The coil of an electromagnetic brake is wound apart from its magnet and then dropped into a ring groove in the steel. This part carries the wire and insulates it. One goes in each of 12,000 brakes a year.

- Groove: 71 mm inside diameter, 93 mm outside diameter, 26 mm deep, open at one end. The floor is the datum.
- At least 1 mm of potting resin must fit over the part, below the groove's mouth.
- Wire: 0.2 mm copper, 0.23 mm over its enamel, 3,700 turns, wound on a spindle.
- 90 V DC, 11 to 15 W; up to 120 °C; flame-retardant.
- The wire must find no sharp corner.
- The magnet's steel is machined, so its inner edge may be sharp as the part goes on.

The turns need about 3,700 × 0.23² = 196 mm². The groove is only 11 mm wide, so walls must be thin. I mould the spool in flame-retardant PBT-GF30, with cheeks of 1.1 mm at the rim and a barrel of 1.0 to 1.25 mm. That leaves a winding room of 9.4 × 22 mm, about 207 mm².

It is 24.5 mm high, which leaves 1.5 mm under the groove's mouth for resin. The bore is 71.3 mm at its tight end and the cheeks 92.6 mm, so it drops in freely.

A core forms the bore, with its draft, and two jaws form the winding room. Barrel and cheeks meet with a 0.6 mm radius inside, kind to the wire. The bore's mouths have 1.5 mm outside, which keeps the wall even there and leads the spool over the steel's edge. A flat across both cheeks, 0.6 mm deep, gives the gate's vestige room in the groove.

The part in build123d (millimetres):

```python
"""Brake bobbin."""

from build123d import *

CHEEK_ROOT, BORE_MOUTH = 0.6, 1.5  # inside and outside radius where a bobbin's barrel meets its cheeks
GATE_FLAT = 0.6  # a moulding's rim is set back so far at the gate, whose vestige stands 0.5 at most
COIL_GROOVE = (35.5, 46.5)
SPOOL_L = 24.5
SPOOL_WALL = 1.1


def half_section(points, radius=0, rounded=()):
    """A closed outline of (radius, z) to revolve; the corners listed by number are rounded."""
    with BuildSketch(Plane.XZ) as section:
        Polygon(*points, align=None)
        if rounded:
            fillet([section.vertices().sort_by_distance((*points[k], 0))[0] for k in rounded], radius)
    return section.sketch


SPOOL_R = (COIL_GROOVE[0] + 0.15, COIL_GROOVE[1] - 0.2)
SPOOL_CORE_R = SPOOL_R[0] + SPOOL_WALL + 0.15

bore, rim, top = SPOOL_R[0], SPOOL_R[1], SPOOL_L - SPOOL_WALL
with BuildPart() as spool:
    section = [(bore + 0.25, 0), (rim, 0), (rim, SPOOL_WALL), (SPOOL_CORE_R, SPOOL_WALL + 0.2), (SPOOL_CORE_R, top - 0.2), (rim, top), (rim, SPOOL_L), (bore, SPOOL_L)]
    revolve(half_section(section, CHEEK_ROOT, (3, 4)), Axis.Z)
    fillet(spool.edges().filter_by(Plane.XY).filter_by(GeomType.CIRCLE).sort_by(SortBy.RADIUS)[:2], BORE_MOUTH)
    with Locations((0, rim - GATE_FLAT)):  # the flat for the gate, across both cheeks
        Box(rim, rim, SPOOL_L, align=(Align.CENTER, Align.MIN, Align.MIN), mode=Mode.SUBTRACT)

result = spool.part
```
